- One of three pads on top of a motion platform. The user's instrument plate is screwed down on it.
- Datum: the pad's middle line, x sideways, y toward the platform's centre, which lies at y = 222.
- The instrument plate lies flat on the top face and takes M8 screws, placed where the pad suits. The filler and the plate below have 9 mm holes under them, for the screws' ends.
- Below lies a 4 mm layer of sheet flanges and filler, then a plate with M6 threads at (±99, 7), (±99, 45), (±106.4, 84.3) and (±115.9, 100.8). M6 screws that draw up parts below the pad pass at (±99, -41) and (±99, -23).
- Folded skirts end at x = ±117 and y = -55. Two channels end along lines from (±117, 61) to (±147, 112). Stay inside them.
- Load: about 2 kN down or 1 kN up, tilting by 18°.
- 180 a year, indoors.

The instrument plate must lie flat, so nothing may stand above this face. All twelve M6 screws are countersunk at 90°. Their 13.6 mm heads sink 3.5 mm into an 8 mm plate and leave 4.5 mm to clamp with.

The same 8 mm gives the four M8 threads at (±66, -32) and (±45, 87) one full diameter of engagement. When a pad is pulled up with 1 kN, each screw sees about 0.25 kN.

The plate is 224 mm wide at the front and stays inside the skirts, by 5 mm at the sides and 2 mm at the front. Toward the centre it widens to 276 mm, so that it covers the channels' flanges and their screws.

S235 is cut by laser, then countersunk and tapped. There is no bend. A powder coat finishes it, with the M8 threads plugged.

The model, in FreeCAD:

```python
"""Pad top plate."""

import FreeCAD as App
import Part
from FreeCAD import Vector

HANDS = (1, -1)
CORNER_ANGLE = -30  # direction from the platform's centre to a corner of its base; the right channel lies across it
EYE = Vector(52, -222, 629)  # only its y counts here: the pad's y = 0, seen from the platform's centre
CLEAR = {3: 3.4, 4: 4.5, 5: 5.5, 6: 6.6, 8: 9}  # clearance holes
SINK = {3: 6.8, 4: 9.2, 5: 11.4, 6: 13.6}  # countersinks for ISO 10642
PAD_T = 8
PAD_X, PAD_Y, PAD_EDGE_R = 112, (-275, -110), 176
WING_SCREWS = ((99, -215), (99, -177))
WEB_SCREWS = ((161, -66), (161, -47))  # outward and sideways on the channel, from the platform's centre
SLEEVES = ((99, -263), (99, -245))
PAYLOAD_HOLES = ((66, -254), (45, -135))  # M8
X = Vector(1, 0, 0)
Y = Vector(0, 1, 0)
Z = Vector(0, 0, 1)
TURN = App.Rotation(Z, CORNER_ANGLE)
RADIAL, ACROSS = TURN.multVec(X), TURN.multVec(Y)


def both(points):
    """Points and their mirror images in x."""
    return [(hand * p[0], *p[1:]) for p in points for hand in HANDS]


def symmetric(*corners):
    """A whole outline from its right half."""
    return [*corners, *[(-c[0], *c[1:]) for c in reversed(corners) if c[0]]]


def x_at(radius, y):
    """Where a line square to the corner's direction, at this radius, crosses y."""
    return (radius - y * RADIAL.y) / RADIAL.x


def on_corner(radius, across):
    p = RADIAL * radius + ACROSS * across
    return p.x, p.y


def countersunk(x, y, d, sink):
    """A through hole with a 90 degree countersink at the top of the plate."""
    depth = (sink - d) / 2
    hole = Part.makeCylinder(d / 2, PAD_T, Vector(x, y, 0))
    return hole.fuse(Part.makeCone(d / 2, sink / 2, depth, Vector(x, y, PAD_T - depth)))


STACK_SCREWS = [*WING_SCREWS, *[on_corner(*p) for p in WEB_SCREWS]]


def pad_outline(x, radius):
    corners = symmetric((x, PAD_Y[0]), (x, (radius - x * RADIAL.x) / RADIAL.y), (x_at(radius, PAD_Y[1]), PAD_Y[1]))
    points = [Vector(*c, 0) for c in corners]
    return Part.Face(Part.makePolygon(points + points[:1]))


plate = pad_outline(PAD_X, PAD_EDGE_R).extrude(Z * PAD_T)

# Round the upright edges at the front and the back
corner_edges = [
    e for e in plate.Edges
    if abs(e.CenterOfMass.z - PAD_T / 2) < 0.01 and min(abs(e.CenterOfMass.y - y) for y in PAD_Y) < 0.01
]
plate = plate.makeFillet(2, corner_edges)

holes = [Part.makeCylinder(8 / 2, PAD_T, Vector(x, y, 0)) for x, y in both(PAYLOAD_HOLES)]
holes += [countersunk(x, y, CLEAR[6], SINK[6]) for x, y in both([*STACK_SCREWS, *SLEEVES])]
plate = plate.cut(holes).removeSplitter()

result = plate.translated(Vector(0, -EYE.y, 0))
Part.show(result)
```
